- Holds the shoulder motor of an exhibition arm in line with the gear that it drives.
- Datum: back face of the shoulder stand, on the joint's axis; x forward, y up.
- Stand: round, Ø150, with a Ø76 bore 4 mm deep, and four M5 threads, 11 deep, at x ±60.6, y ±30.9. Behind the motor's screws it has Ø6 clearance holes.
- Motor: 80 mm square flange, 8 thick, pilot Ø70 × 2.5, four M5 × 16 screws on a Ø90 circle at 45°. Its flange face lies 8 mm behind the datum.
- A tube with a Ø69.7 collar lies in front of the motor's pilot and must pass.
- The whole sits in a round well of Ø152.
- Load: motor of 2.1 kg, 98 mm long, overhung; reaction about 1.7 N·m.
- Visible from the side.
- 3 pieces per year.

The load is small; what matters is that the motor's pinion runs true to the stand. I mill the plate from 6061 and cut its spigot and the motor's pilot bore in one set-up, so their error is only that of one clamping.

The spigot is Ø75.97 and 2 mm high, 0.03 mm loose in the stand's bore. The Ø70 bore goes right through, so the tube's collar passes and the spigot remains as a 3 mm ring.

The plate is 8 mm thick, as the two faces require. The motor's M5 × 16 screws pass 8 mm of flange and so fill the full thread. Four M5 screws hold the plate to the stand, their heads sunk 5 mm, flush with the face.

Its outline is a Ø150 disc cut to 82 mm in height. It is painted black, with the fits masked.

The model, in CadQuery:

```python
"""Motor plate. The origin is on the joint's axis, x forward and y up. The stand's back face, the datum, is z = -32, and the motor lies toward -z."""

import math
import cadquery as cq

CLEARANCE = {3: 3.4, 4: 4.5, 5: 5.5, 6: 6.6, 8: 9.0}
COUNTERBORE = {3: 6.5, 4: 8.0, 5: 10.0, 6: 11.0, 8: 15.0}
LEAD_IN = 0.5
RUNNING_FIT = 0.03


def polar(radius, angle, centre=(0, 0)):
    return centre[0] + radius * math.cos(math.radians(angle)), centre[1] + radius * math.sin(math.radians(angle))


def corners(x, y, centre=(0, 0)):
    return [(centre[0] + i * x, centre[1] + j * y) for i in (1, -1) for j in (1, -1)]


MOTOR_PILOT, MOTOR_CIRCLE, MOTOR_SCREW = 70, 90, 5  # 80 mm servo flange
CASING = 150
STAND_BACK = -32
STAND_BORE = 76
PLATE_BACK, PLATE_HEIGHT, PLATE_SPIGOT = -40, 82, 2
PLATE_BOLTS = corners(*polar(68, 27))
PLATE_SCREW, PLATE_SINK = 5, 5

radius, half_height = CASING / 2, PLATE_HEIGHT / 2
half_flat = math.sqrt(radius**2 - half_height**2)

plate = (
    cq.Workplane("XY", origin=(0, 0, PLATE_BACK))
    .moveTo(-half_flat, -half_height)
    .lineTo(half_flat, -half_height)
    .threePointArc((radius, 0), (half_flat, half_height))
    .lineTo(-half_flat, half_height)
    .threePointArc((-radius, 0), (-half_flat, -half_height))
    .close()
    .extrude(STAND_BACK - PLATE_BACK)
)
spigot = (
    cq.Workplane("XY", origin=(0, 0, PLATE_BACK))
    .circle((STAND_BORE - RUNNING_FIT) / 2)
    .extrude(STAND_BACK - PLATE_BACK + PLATE_SPIGOT)
)

# All holes open in the back face, toward the motor
back = cq.Workplane(cq.Plane(origin=(0, 0, PLATE_BACK), xDir=(1, 0, 0), normal=(0, 0, -1)))

result = (
    plate.union(spigot)
    .copyWorkplane(back)
    .pushPoints([(0, 0)])
    .cskHole(MOTOR_PILOT, MOTOR_PILOT + 2 * LEAD_IN, 90)
    .copyWorkplane(back)
    .polarArray(MOTOR_CIRCLE / 2, 45, 360, 4)
    .hole(MOTOR_SCREW)
    .copyWorkplane(back)
    .pushPoints(PLATE_BOLTS)
    .cboreHole(CLEARANCE[PLATE_SCREW], COUNTERBORE[PLATE_SCREW], PLATE_SINK)
)
```
